The back of a robot's shoulder drive is open for its circuit board, and a stiff aluminium cover 6 mm thick closes it. This piece seals the joint between them against water jets. Both faces are flat and share one outline: a 122 mm square whose two upper corners are rounded to 57 mm, and whose two lower ones are cut off 29 mm along each side. The opening is 104 mm across, in the middle of the square, with a 0.5 mm bevel round its edge. Eight M3 screws lie on a 113 mm circle round the same centre, about 43 mm apart; the lowest two stand 22.5° to either side of straight down. The cover also carries a camera, which should not wobble on a soft layer. Used outdoors; 40 a year.

Here both faces are stiff and the screws are close together, so the seal has little unevenness to fill. A thin sheet is enough, and better: the camera stands on this cover, and thick rubber would let it rock. I take 1 mm EPDM, pressed to 0.85 mm.

The outline is that of the two faces, so its edge can be checked by eye when the cover is on. The inside is the 104 mm opening. That leaves at least 9 mm of width, with 2.8 mm between each screw hole and the opening. The bevel takes 0.5 mm off what is pressed, which still leaves 2.3 mm inside each hole, so the seal stays closed inside the screws and water along a thread doesn't get in.

It is laser cut from sheet. The holes are 3.4 mm, so the screws hold the gasket in place while the cover goes on.

The part in CadQuery (millimetres):

```python
"""Shoulder gasket, drawn flat round the middle of its opening; x points down on the robot."""

import cadquery as cq

GASKET_T = 1
CLEARANCE = {2.5: 2.9, 3: 3.4, 4: 4.5, 5: 5.5, 6: 6.6, 8: 9}
LARGE_MOTOR_SHIELD = 102
SHOULDER_AF = 122
SHOULDER_CHAMFER = 29
SHOULDER_ROUND = 57
SHOULDER_COVER_PCD = 113


def shoulder_outline():
    half, flat = SHOULDER_AF / 2, SHOULDER_AF / 2 - SHOULDER_CHAMFER
    return [(half, flat), (flat, half), (-half, half), (-half, -half), (flat, -half), (half, -flat)]


def make_shoulder_gasket():
    return (
        cq.Workplane("XY")
        .polyline(shoulder_outline())
        .close()
        .extrude(GASKET_T)
        .edges("|Z and (not <X)")
        .fillet(2)
        .edges("|Z and <X")
        .fillet(SHOULDER_ROUND)
        .faces(">Z")
        .workplane(origin=(0, 0, GASKET_T))
        .hole(LARGE_MOTOR_SHIELD + 2)
        .polarArray(SHOULDER_COVER_PCD / 2, 22.5, 360, 8)
        .hole(CLEARANCE[3])
    )


result = make_shoulder_gasket()
```
